Line the slots of a motor stator so that the coils can't reach the iron. The winding runs from a 640 V DC bus at up to 150 °C.

From the motor's axis, each slot runs from radius 23 to 33.5 mm between teeth 6.5 mm wide, at 30° pitch, with 0.4 mm corners. Its mouth is 2.8 mm wide, and a winding needle must pass it. After winding, a moulded wedge 4.8 mm wide shuts the mouth from inside the slot. The stack is 58 mm long, within 0.5 mm. End mouldings overhang the slot's sides by 0.25 mm, 3 mm beyond each end of the stack, and will trap whatever stands there. The wire is 0.55 mm and wants nearly all the room, so don't waste any. There are twelve slots in a motor and 144,000 a year.

Copper needs the room, so the insulation has to be a thin sheet; a moulded lining would take two or three times the thickness. I choose a calendered aramid card, 0.25 mm thick, which stands the 150 °C. It is slit to width, cropped to length against a stop that is set for each stack, and folded hot.

Five folds follow the slot: two at the lips, two at the outer corners and a shallow one in the middle of the base. The outside corners are rounded 0.5 mm, so they clear the slot's 0.4 mm ones.

The lips turn in behind the tooth tips and stop at the 2.8 mm mouth. The backs of the tips are covered too, and the needle's way stays open. The mouth's own sides stay bare: the wedge keeps the wire off them, and rests on each lip by 1 mm. The length is the measured height of the stack plus 5.8 to 6 mm, so 63.9 mm on the 58 mm stack drawn here. What stands beyond each end of the stack gives the surface distance from wire to iron, and it is where the end mouldings hold the liner. A fixed 64 mm would be 0.5 mm too long on the shortest stack, 57.5 mm, and keep a moulding from seating. A fixed 63.5 mm would go in, but on the tallest, 58.5 mm, it could slide until only 2 mm of surface is left at one end. Cut to its own stack, the liner has at most 0.2 mm of play, which leaves at least 2.8 mm at either end.

The part in FreeCAD (millimetres):

```python
"""Slot liner. Lines the whole slot, from lip to lip; z = 0 at its middle."""

import math

import FreeCAD as App
import Part
from FreeCAD import Vector

STACK_L = 58  # nominal; each liner is cut to the measured height of its own stack, 57.5 to 58.5
TEETH = 12
HALF_PITCH = 180 / TEETH
TOOTH_W = 6.5
SHOE_X = 23
YOKE_R = 33.5
SLOT_GAP = 2.8
LINER_T, LINER_R, LINER_OVER = 0.25, 0.25, 3  # the end mouldings' overhangs stand 3 past each end of the stack
END_PLAY = 0.1  # between the overhangs, +/-0.1; leaves at least 2.8 of creepage at either end


def slot_outline(inset=0):
    """Corners of a slot, from one shoe's tip round to the other's."""
    half, y, r, x = math.radians(HALF_PITCH), TOOTH_W / 2 + inset, YOKE_R - inset, SHOE_X + inset
    corner = App.Rotation(Vector(0, 0, 1), HALF_PITCH).multVec(Vector(math.sqrt(r**2 - y**2), -y, 0))
    side = [(x, SLOT_GAP / 2), (x, x * math.tan(half) - y / math.cos(half)), (corner.x, corner.y)]
    points = [*[(x, -y) for x, y in side], (r, 0), *side[::-1]]
    return [Vector(x, y, 0) for x, y in points]


def rounded_face(points, radius):
    """Face of a convex polygon with all its corners rounded."""
    arcs = []
    for i, p in enumerate(points):
        u = (points[i - 1] - p).normalize()
        v = (points[(i + 1) % len(points)] - p).normalize()
        half = u.getAngle(v) / 2
        setback = radius / math.tan(half)
        middle = p + (u + v).normalize() * (radius / math.sin(half) - radius)
        arcs.append((p + u * setback, middle, p + v * setback))
    edges = []
    for i, (start, middle, end) in enumerate(arcs):
        edges.append(Part.LineSegment(arcs[i - 1][2], start).toShape())
        edges.append(Part.Arc(start, middle, end).toShape())
    return Part.Face(Part.Wire(edges))


length = STACK_L - END_PLAY + 2 * LINER_OVER
outer, inner = [
    rounded_face(slot_outline(inset)[1:-1], LINER_R + LINER_T - inset)
    .extrude(Vector(0, 0, length))
    .translated(Vector(0, 0, -length / 2))
    for inset in (0, LINER_T)
]
gap = Part.makeBox(
    4 * LINER_T, SLOT_GAP, 2 * STACK_L, Vector(SHOE_X - 2 * LINER_T, -SLOT_GAP / 2, -STACK_L)
)

result = outer.cut(inner).cut(gap)
Part.show(result)
```
